- The hood of a 16 kg brush unit is only 1.5 mm aluminium sheet, and people lift the unit by a bow handle on its upright outer wall. Back up the wall behind the handle.
- Datum: midway between the handle's screws, on the wall's inner face.
- Screws: two M6, 120 mm apart on a level line, heads on the inside.
- The grip stands about 35 mm off the wall; lifting pull up to 160 N.
- Flat wall available: 19 mm above the datum, where a fold begins, and 21 mm below, where a rubber skirt begins. Lengthwise there is ample room.
- Constant spray inside the hood.
- 100 a year.

Lifting at 35 mm off the wall puts 160 × 0.035 = 5.6 N m into the sheet as a twist about the line of the screws, which 1.5 mm alone would take as a dent.

A flat strip of 3 mm 5052, laser-cut and stitch-welded to the inside, is the simplest cure; it is an alloy that welds well to aluminium sheet. Even if the two layers only bend side by side, they are (3³ + 1.5³) / 1.5³ = 9 times as stiff as the wall.

The strip is 34 mm high, which keeps it 2 mm below the fold and 4 mm above the skirt. At 400 mm long it runs 140 mm past each screw and spreads the pull along the hood. The corners have 8 mm radii, so no sharp point loads the thin sheet. Two 6.6 mm holes take the handle's screws.

The part in build123d (millimetres):

```python
"""Handle doubler."""

from build123d import *

CLEAR = {3: 3.4, 4: 4.5, 5: 5.5, 6: 6.6, 8: 9}
SHEET = 3
HANDLE_SPAN = 120
DOUBLER = (400, 34)
HEAD = (Align.CENTER, Align.CENTER, Align.MAX)
X = Vector(1, 0, 0)
Z = Vector(0, 0, 1)


def level(z, up=Z):
    return Plane((0, 0, z), x_dir=X, z_dir=up)


def holes(plane, points, d, depth):
    with Locations(plane), Locations(*points):
        Cylinder(d / 2, depth, align=HEAD, mode=Mode.SUBTRACT)


with BuildPart() as doubler:
    with BuildSketch():
        RectangleRounded(*DOUBLER, 8)
    extrude(amount=SHEET)
    holes(level(SHEET), [(s * HANDLE_SPAN / 2, 0) for s in (-1, 1)], CLEAR[6], SHEET)

result = doubler.part
```
